Hire staff change the sweeper's roller from its right side, and a panel in the side shell has to come off first, by hand and without tools. Design that panel.

Datum: floor (z), nose (y), centre plane (x, distances to the right).
- Doorway in the shell: corners at y 302 and 445 at z 317, radius 10; its front edge slopes to y 271 at z 110, and its rear edge bows out to y 449 at z 255, comes back to 445 at z 185 and ends at 446 at z 110. These lines are the middle of the seam; the shell is cut 0.4 outside them.
- Below it ends on the body's sill line: z 158 at y 283, 159 at 335, 141 at 385, 137 at 420, 152 at 445. The wheel arch is 194 across about y 512, z 82.
- Skin to be continued: about x 284 at z 200, swelling to 295 at the rear edge, and 271 at the top.
- Steel carrier behind, outer face at x 252.7: uprights at y 280–308 above z 180 and at y 424–446 above z 194, and a rail at z 278–315.

It gets knocks from trolleys and is dropped often. 3,000 a year, painted like the shell.

A panel that comes off every week should have nothing to unscrew or break. There is steel some 15 to 40 mm behind the skin, so magnets can hold it.

The door is moulded in PC-ABS, which takes drops and paint. Its 3 mm skin continues the side's curve, and its edge stands 0.4 mm inside the doorway, half of a 0.8 mm seam. Four hollow bosses run back to the carrier's face, two on the uprights and two on the rail. Each has a seat 6.05 mm wide and 3 deep for a magnet, so the magnets touch steel and the bosses also set the door's depth. They are cored and taper for the mould. About 1.8 mm, 60% of the skin, is the most that leaves no sink marks in the painted face, and the walls of bosses 9.6 mm across, with a 4.6 mm bore and 0.6° of taper, would meet the skin 2.8 to 3.2 mm thick. So the bosses are 8 mm across at the carrier, and the bore behind the magnet is 5.1 mm, both with 0.25° of taper: the walls meet the skin at 1.6 to 1.8 mm, and the magnet keeps a ledge of almost 0.5 mm to stand on. Three ribs along each boss, 1.3 to 1.5 mm thick at the skin, make up for the lost stiffness.

An ear with a 5 mm hole hangs below the sill, where a fingertip goes behind it.

With magnets alone, a trolley could knock the door off. Its lower edge hangs some 58 mm below the lower bosses, with nothing behind it. At about 7 N a magnet through the carrier's paint, the upper two resist with 7 × (107 + 97) = 1,430 N mm, so a push of 1,430 / 58 = 25 N on that edge would tip them off. So the top edge has two tongues, 20 mm wide and 1.8 mm thick, that reach 5 mm up behind the shell's skin, 0.4 mm clear of it. They lie some 125 mm above the line on which the door tips. A push of 200 N on the lower edge loads them with 200 × 58 / 125 = 93 N, and bends their roots to about 25 N/mm², half of what PC-ABS yields at. The door hooks in at the top and is pulled off by its ear, out and down.

The part in build123d (millimetres):

```python
"""Right door. It is drawn on the left side and mirrored: the brief's distances to the right are negative x here."""

import functools
import math
from build123d import *

CUT, KEEP = Mode.SUBTRACT, Mode.INTERSECT
EAST, BACK, UP = Vector(1, 0, 0), Vector(0, 1, 0), Vector(0, 0, 1)
WALL = 3
GAP = 0.8
SHEET = 2.66


def outline(points, inset=0.0):
    """A face in XY through corners (u, v) or (u, v, radius), drawn in by inset all round."""
    spots = [Vector(p[0], p[1]) for p in points]
    hand = math.copysign(1, sum(a.cross(b).Z for a, b in zip(spots, spots[1:] + spots[:1])))
    turns = []
    for k, (spot, given) in enumerate(zip(spots, points)):
        a, b = (spot - spots[k - 1]).normalized(), (spots[(k + 1) % len(spots)] - spot).normalized()
        spot += UP.cross(a + b) * (hand * inset / (1 + a.dot(b)))
        radius = max(given[2] - inset * hand * math.copysign(1, a.cross(b).Z), 0.3) if len(given) > 2 and given[2] else 0
        half = math.radians(a.get_angle(b)) / 2
        reach = radius * math.tan(half)
        turns.append((spot - a * reach, spot + (b - a).normalized() * (radius / math.cos(half) - radius) if radius else None, spot + b * reach))
    edges = []
    for (start, middle, end), after in zip(turns, turns[1:] + turns[:1]):
        edges += [Edge.make_three_point_arc(start, middle, end)] if middle is not None else []
        edges += [Edge.make_line(end, after[0])] if (after[0] - end).length > 1e-6 else []
    return Face(Wire(edges))


def across(axis, at):
    """The sketch plane square to an axis; its coordinates are (y, z), (x, z) or (x, y)."""
    return {"x": Plane.YZ.offset(at), "y": Plane.XZ.offset(-at), "z": Plane.XY.offset(at)}[axis]


def prism(axis, points, start, end, inset=0.0, draft=0.0):
    """An outline drawn along an axis; with draft it narrows toward the end."""
    first = across(axis, start) * outline(points, inset)
    if not draft:
        return Solid.extrude(first, {"x": EAST, "y": BACK, "z": UP}[axis] * (end - start))
    last = across(axis, end) * outline(points, inset + abs(end - start) * math.tan(math.radians(draft)))
    return Solid.make_loft([first.outer_wire(), last.outer_wire()], True)


def block(x0, x1, y0, y1, z0, z1):
    return Solid.make_box(abs(x1 - x0), abs(y1 - y0), abs(z1 - z0), Plane((min(x0, x1), min(y0, y1), min(z0, z1))))


def rod(at, way, d, length, draft=0.0):
    """A round from a point along a way; with draft it narrows toward its end."""
    plane = Plane(at, z_dir=way)
    return Solid.make_cone(d / 2, d / 2 - length * math.tan(math.radians(draft)), length, plane) if draft else Solid.make_cylinder(d / 2, length, plane)


def holes(axis, spots, d, start, end, draft=0.0):
    """Rounds along an axis at spots of its sketch plane: holes to cut, or bosses to add."""
    way = {"x": EAST, "y": BACK, "z": UP}[axis] * math.copysign(1, end - start)
    return [rod(across(axis, start).from_local_coords(spot), way, d, abs(end - start), draft) for spot in spots]


def slot(a, b, width):
    """A round-ended outline from centre a to centre b."""
    a, b = Vector(a), Vector(b)
    along = (b - a).normalized() * (width / 2)
    side = UP.cross(along)
    return [(p.X, p.Y, width / 2) for p in (a - along - side, b + along - side, b + along + side, a - along + side)]


def fair(half):
    """A fair curve across the centre plane from the control points of its left half, closed by a chord."""
    points = [Vector(-p.X, p.Y, p.Z) for p in half[:0:-1]] + half
    spans = len(points) - 3
    return Wire([Edge.make_bspline(points, [0] * 3 + list(range(spans + 1)) + [spans] * 3, 3), Edge.make_line(points[-1], points[0])])


def hull(lines, wall=0.0, blends=(), lid=False):
    """A symmetric solid spanned between character lines, listed from the lowest up; the first and last are level.
    wall: the room inside a shell that thick. blends: (line, share) rounds that crease. lid: the top is a wall too."""
    net = [[Vector(p) for p in line] for line in lines]
    hand = math.copysign(1, net[0][-1].Y - net[0][0].Y)

    def inward(j, i):
        row = net[j]
        along = EAST if i == 0 else (row[i] - row[i - 1]).normalized() + ((row[i + 1] - row[i]).normalized() if i + 1 < len(row) else Vector())
        normals = [(net[k + 1][i] - net[k][i]).cross(along).normalized() * hand for k in (j - 1, j) if 0 <= k < len(net) - 1]
        if len(normals) == 1 and not (lid and j):
            level = Vector(normals[0].X, normals[0].Y, 0)
            return level / level.dot(level)
        a, b = (*normals, -UP)[:2]
        return (a + b) / (1 + a.dot(b))

    net = [[p + inward(j, i) * wall for i, p in enumerate(row)] for j, row in enumerate(net)]
    bands, last = [], net[0]
    for j, row in enumerate(net[1:], 1):
        if share := dict(blends).get(j):
            below = [p + (q - p) * share for p, q in zip(row, net[j - 1])]
            above = [p + (q - p).normalized() * min((b - p).length, 0.8 * (q - p).length) for p, q, b in zip(row, net[j + 1], below)]
            bands += [[last, below], [below, [(a + p * 2 + b) / 4 for a, p, b in zip(above, row, below)], above]]
            last = above
        else:
            bands.append([last, row])
            last = row
    faces = [face for band in bands for face in Shell.make_loft([fair(row) for row in band], len(band) == 2).faces()]
    return Solid(Shell([*faces, Face(fair(net[0])), Face(fair(net[-1]))])).fix()


def line(plan, heights):
    """A character line from its plan and its heights (one for all, or one for each point)."""
    return [(*p, z) for p, z in zip(plan, heights if isinstance(heights, list) else [heights] * len(plan))]


WAIST = 410
HAUNCH = [(0, 824), (70, 823), (140, 820), (205, 815), (262, 797), (296, 758), (300, 700), (300, 640), (300, 580), (300, 520),
          (300, 475), (299, 440), (287, 400), (282, 350), (284, 300), (288, 240), (292, 175), (294, 130), (294, 100)]
HAUNCH_Z = [324, 324, 323, 321, 317, 309, 294, 275, 256, 239, 218, 186, 180, 212, 227, 210, 189, 176, 168]
SHOULDER = [(0, 786, 376), (70, 785, 376), (135, 781, 376), (190, 773, 375), (236, 755, 373), (263, 722, 369), (268, 680, 358), (269, 630, 339), (270, 575, 319), (271, 520, 298),
            (272, 475, 281), (273, 440, 270), (274, 400, 262), (276, 350, 256), (277, 300, 246), (276, 240, 227), (273, 175, 208), (269, 130, 196), (261, 100, 188)]
SIDE_TOP = [(0, 779), (70, 778), (135, 775), (188, 767), (232, 749), (260, 718), (266, 680), (267, 630), (267, 575), (267, 520),
            (267, 475), (267, 440), (267, 400), (267, 350), (266, 300), (262, 240), (252, 175), (241, 130), (230, 100)]
SILL = HAUNCH[:-3] + [(290, 175), (290, 130), (290, 100)]
SIDE_LINES = [line(SILL, 95), line(HAUNCH, HAUNCH_Z), SHOULDER, line(SIDE_TOP, WAIST + 3)]


@functools.cache
def side_body(wall=0.0):
    return hull(SIDE_LINES, wall, ((2, 0.35),))


CARRIER_X = 250  # inner face of the sheets that carry the side shells
CARRIER_OUT = CARRIER_X + SHEET
ARCH = (512, 82)
ARCH_D = 194
SILL_LINE = [(445, 152), (420, 137, 30), (385, 141, 60), (335, 159, 90), (283, 158)]
DOORWAY = [(271, 110), (302, 317, 10), (445, 317, 10), (449, 255, 200), (445, 185, 200), (446, 110)]
DOOR_LUG = (404, 134)
DOOR_MAGNETS = [(294, 192), (433, 205)]
UPPER_MAGNETS = [(318, 298), (425, 298)]
DOOR_TOP = DOORWAY[1][1] - GAP / 2
TONGUES, TONGUE_W, TONGUE_T, TONGUE_H = (325, 420), 20, 1.8, 5  # their middles along the top edge; width, thickness and height above it


def cored(spots, d, bore, seat=None):
    """Hollow bosses from the carrier's face out to the skin; seat: (diameter, depth) for a magnet."""
    bores = [holes("x", [at], bore, CARRIER_OUT, 305, 0.25) + (holes("x", [at], seat[0], CARRIER_OUT, CARRIER_OUT + seat[1]) if seat else []) for at in spots]
    return [boss.cut(*hole) for boss, hole in zip(holes("x", spots, d, CARRIER_OUT, 305, -0.25), bores)]


def ribs(spots):
    """Three along each boss, from 6 off the carrier out to the skin; they start in its wall and leave the bore free."""
    ways = [(math.cos(a), math.sin(a)) for a in (math.radians(90 + 120 * k) for k in range(3))]
    return [prism("x", slot((y + 3.3 * u, z + 3.3 * v), (y + 7.4 * u, z + 7.4 * v), 1.2), CARRIER_OUT + 6, 305, draft=-0.25) for y, z in spots for u, v in ways]


def behind(depth):
    """The room that begins so far behind the skin's inner face."""
    return Pos(-depth, 0, 0) * side_body(WALL)


def door(z0, z1, magnets, lug=False):
    """The part of the doorway's panel between two heights; magnets hold it on the carrier, and tongues behind the shell's skin."""
    reach = prism("x", [(260, 330), (460, 330), *SILL_LINE, (260, 158)], 200, 320)
    # each tongue stands on a ledge at the top edge, as thick as itself
    tongues = [block(200, 320, y - TONGUE_W / 2, y + TONGUE_W / 2, DOOR_TOP - TONGUE_T, 330).cut(behind(GAP / 2 + TONGUE_T)) for y in TONGUES]
    with BuildPart() as panel:
        add(prism("x", DOORWAY, 200, 320, GAP / 2))
        add(block(200, 320, TONGUES[0] - 12, TONGUES[1] + 12, DOOR_TOP - 5, DOOR_TOP + TONGUE_H))  # the tongues are cut from it
        add(reach + prism("x", slot(DOOR_LUG, (DOOR_LUG[0], 150), 16), 200, 320) if lug else reach, mode=KEEP)
        add(block(200, 320, 250, 470, z0, z1), mode=KEEP)
        add(side_body(), mode=KEEP)
        add(side_body(WALL).cut(*cored(magnets, 8, 5.1, (6.05, 3)), *ribs(magnets), *tongues), mode=CUT)
        add(block(200, 320, 300, 450, DOOR_TOP, 330).cut(behind(GAP / 2)), mode=CUT)  # room for the shell's skin above the door
        add([*holes("x", [ARCH], ARCH_D, 200, 320), *holes("x", [DOOR_LUG] * lug, 5, 200, 320)], mode=CUT)
    return panel.part


part = door(100, 330, DOOR_MAGNETS + UPPER_MAGNETS, True)

with BuildPart() as twin:
    add(part.mirror(Plane.YZ))

result = twin.part
```
